Two folding blades swing on shoulder screws between a propeller hub and this upper plate. The datum is the rotor's axis, at the top face of the hub's middle block, which is 42 x 30 mm.

Four M4 x 25 button screws hold the plate. They stand on a 26 x 18 mm rectangle, the long side toward the blades, pass down through 18 mm of hub and need 5 mm of thread below it. Their heads are 7.6 mm across.

The blade screws stand 38 mm either side of the axis. Their 8 mm shoulders end 4 mm above the datum, where heads 13 mm across must seat on your part. The blade bosses below are 29 mm across.

At full power each blade pulls outward with about 3 kN, shared equally between hub and plate. The part turns at up to 3,070 rpm in rain and grit. Please plan for 600 a year.

Half of a blade's pull, 1.5 kN, bears on each pivot hole. In a 4 mm plate on an 8 mm shoulder that is 1,500 / (8 × 4) = 47 MPa, which 6061-T6 carries easily. The shoulder's length asks for 4 mm too, so the plate stays flat and one thickness serves everywhere.

The outline is a slot shape, 106 x 30 mm, with its round ends centred on the pivots. It covers the blade bosses, keeps 11 mm of metal round each 8.1 mm hole and is symmetrical, so it needs no balancing by shape.

The M4 screws reach their 5 mm of thread only if 2 mm of plate lies under the heads. So each 4.5 mm hole has an 8 mm counterbore, 2 mm deep, which nearly buries the head as well.

The cap is milled from flat bar in one clamping, then turned over and faced. The upper edge has a 1 mm chamfer. Clear anodising keeps the weather off.

CAD program (build123d, mm):

```python
"""Propeller cap."""

from build123d import *

CLEAR = {3: 3.4, 4: 4.5, 5: 5.5, 6: 6.6}  # ISO 273 medium
SIDES = (1, -1)
PIVOT_X = 38
PROP_HUB_W = 30
PROP_CAP_T = 4
PROP_SCREWS, PROP_SINK = (26, 18), 2
BLADE_PIN_D = 8


def grid(sizes, x=0, y=0):
    return [(x + a * sizes[0] / 2, y + b * sizes[1] / 2) for a in SIDES for b in SIDES]


PROP_SCREW_PLACES = grid(PROP_SCREWS)


def prop_hub_sketch():
    with BuildSketch() as sketch:
        SlotCenterToCenter(2 * PIVOT_X, PROP_HUB_W)
    return sketch.sketch


with BuildPart() as cap:
    extrude(prop_hub_sketch(), amount=PROP_CAP_T)
    chamfer(cap.edges().group_by(Axis.Z)[-1], 1)
    with Locations((0, 0, PROP_CAP_T)):
        with Locations(*PROP_SCREW_PLACES):
            CounterBoreHole(CLEAR[4] / 2, 4, PROP_SINK)
        with GridLocations(2 * PIVOT_X, 0, 2, 1):
            Hole(BLADE_PIN_D / 2 + 0.05)

result = cap.part
```
